Turning a handwheel, the operator of a tool grinder feeds the saddle toward the wheel by hundredths of a millimetre. This screw turns in the saddle's front plate and works in a nut fixed to the base.

Its datum is the face that bears on the rear thrust bearing, z outward to the handwheel, in mm.

- Nut: bronze, Tr16x2 right-hand, 40 long. Over the 150 travel its ends lie between z -204 and -14.
- Two thrust bearings, bore 15, at z 0 to 9 and 19 to 28, with a plain bush of the same bore between them.
- Two locknuts M15x1, 5 thick each, take up the play from z 28.
- Handwheel: bore 12, hub 32 long from z 39, key 4 x 4 x 20, held by an M10 nut. Grip at 52 radius.
- Axial force 500 N; hand force at most 30 N.
- A dial of 100 divisions must read 0.025 or finer.
- Yearly need: 300.

With 2 mm of lead, one of the dial's 100 divisions is 0.02 mm. At a friction of 0.15, 500 N needs 500 x 7.5 x 0.199 = 746 N mm, or 14 N at the grip, about half of what is allowed.

The thread runs from z -211 to -11. The nut uses 190 mm of that, and the rest is spare at both ends. At full reach, 500 N stretches the 13.5 mm core by 500 x 184 / (205,000 x 143) = 0.003 mm, far less than a division.

As the saddle feeds toward the wheel, the locknuts take the thrust through the front bearing; as it is drawn back, a collar of 26 mm diameter takes it. In front of this collar the diameters step down, apart from two undercuts: 15 for bearings and locknuts, 12 for the handwheel, then M10. So everything slides on from the front. The handwheel's seat is 31 mm long, 1 mm shorter than the hub, so the nut clamps the hub against the shoulder.

The screw is turned from C45 in one piece. The bronze nut, which is softer, wears first.

The model, in build123d:

```python
"""Cross screw."""

from math import radians, tan
from build123d import *

UP = (0, 0, 1)
RIGHT = (1, 0, 0)
CUT = Mode.SUBTRACT
SLIP = 0.03
TR_ANGLE, TR_ROOM, TR_PLAY = 30, 0.25, 0.15  # ISO 2904 trapezoidal thread: between the flanks, at the crests, along the axis
CROSS_LEAD = 2
CROSS_SCREW_D = 16
CROSS_THREAD_L = 206
BUSH_L = 32
BUSH_BORE = 12
WHEEL_KEY = 4
WHEEL_KEY_FLOOR = 3.5
JOURNAL_D = 15
THRUST_H = 9
THRUST_WALL = 10
FEED_NUT_H = 5
COLLAR_H = 5
COLLAR_D = 26
FEED_NUT_Z = 2 * THRUST_H + THRUST_WALL
FEED_UNDERCUT = (FEED_NUT_Z - 0.5, FEED_NUT_Z + 1.5)  # the journal runs on under the outer thrust washer
SHOULDER_Z = FEED_NUT_Z + 2 * FEED_NUT_H + 1


def outline(points):
    """A closed sketch through (u, v), or (u, v, corner radius)."""
    with BuildSketch() as sketch:
        with BuildLine():
            Polyline(*[point[:2] for point in points], close=True)
        make_face()
        for u, v, radius in (point for point in points if len(point) == 3):
            fillet(sketch.vertices().sort_by_distance((u, v, 0))[0], radius)
    return sketch.sketch


def lathe(points, edge=0.0, at=Location(), mode=Mode.ADD):
    """Revolves an anticlockwise (r, z) outline; edge chamfers its square outer corners."""
    profile = []
    for before, point, after in zip([points[-1], *points], points, [*points[1:], points[0]]):
        here = Vector(point[:2])
        a, b = here - Vector(before[:2]), Vector(after[:2]) - here
        square = a.normalized().cross(b.normalized()).Z > 0.99
        if edge and square and len(point) == 2 and point[0] and min(a.length, b.length) > 2 * edge:
            profile += [tuple(here - a.normalized() * edge)[:2], tuple(here + b.normalized() * edge)[:2]]
        else:
            profile.append(point)
    revolve(at * (Plane.XZ * outline(profile)), Axis.Z.located(at), mode=mode)


def steps(start, *lands, bore=0):
    """The outline of a stepped shaft from z = start; each land is (diameter, z of its end)."""
    points, z = [(bore / 2, start)], start
    for d, end in lands:
        points += [(d / 2, z), (d / 2, end)]
        z = end
    return [*points, (bore / 2, z)]


def slot(length, width, depth, at, mode=CUT):
    """A round-ended slot along the place's x axis, deep along its z axis."""
    with BuildSketch(Plane(at)) as sketch:
        SlotOverall(length, width)
    extrude(sketch.sketch, depth, mode=mode)


def tr_root(d, lead, inside=False):
    """The diameter and the width of a trapezoidal groove's floor."""
    depth = lead / 4 + TR_ROOM
    width = lead / 2 - 2 * depth * tan(radians(TR_ANGLE / 2))
    return (d + 2 * TR_ROOM, round(width, 2)) if inside else (d - lead - 2 * TR_ROOM, round(width + TR_PLAY, 2))


def tr_thread(d, lead, ends, inside=False, screw=Location()):
    """Cuts a right-hand trapezoidal thread between two heights of the screw's place."""
    root_d, width = tr_root(d, lead, inside)
    root, mouth = root_d / 2, (d - lead) / 2 - 0.2 if inside else d / 2 + 0.2
    flare = width / 2 + abs(mouth - root) * tan(radians(TR_ANGLE / 2))
    section = Plane.XZ * outline([(root, -width / 2), (mouth, -flare), (mouth, flare), (root, width / 2)])
    turn = Solid.sweep(section.face(), Edge.make_helix(lead, lead, root), is_frenet=True)
    with Locations(*[screw * Pos(0, 0, (k + inside / 2) * lead) for k in range(round(ends[0] / lead) - 2, round(ends[1] / lead) + 1)]):
        add(turn, mode=CUT)


def wheel_end(shoulder):
    """The lands that carry a handwheel: a keyed 12 seat, a relief and M10."""
    return (BUSH_BORE - SLIP, shoulder + BUSH_L - 1), (7.8, shoulder + BUSH_L + 2), (10, shoulder + BUSH_L + 12)


def wheel_keyway(shoulder):
    slot(20, WHEEL_KEY, 3, Plane((WHEEL_KEY_FLOOR, 0, shoulder + BUSH_L / 2), x_dir=UP, z_dir=RIGHT).location)  # DIN 6885, 4 x 4


def feed_screw_blank(d, lead, length):
    tip, relief = -COLLAR_H - length, d - lead - 1
    lands = steps(tip + lead / 2 + 0.5, (d, -COLLAR_H - 3 * lead), (relief, -COLLAR_H), (COLLAR_D, 0), (JOURNAL_D - SLIP, FEED_UNDERCUT[0]),
                  (13.4, FEED_UNDERCUT[1]), (JOURNAL_D, SHOULDER_Z), *wheel_end(SHOULDER_Z))
    with BuildPart() as blank:
        lathe([(0, tip), (relief / 2, tip), *lands[1:]], 0.5)
    return blank.part


d = CROSS_SCREW_D
lead = CROSS_LEAD
length = CROSS_THREAD_L

with BuildPart() as screw:
    add(feed_screw_blank(d, lead, length))
    wheel_keyway(SHOULDER_Z)
    tr_thread(d, lead, (-COLLAR_H - length, -COLLAR_H - 3 * lead))

result = screw.part
```
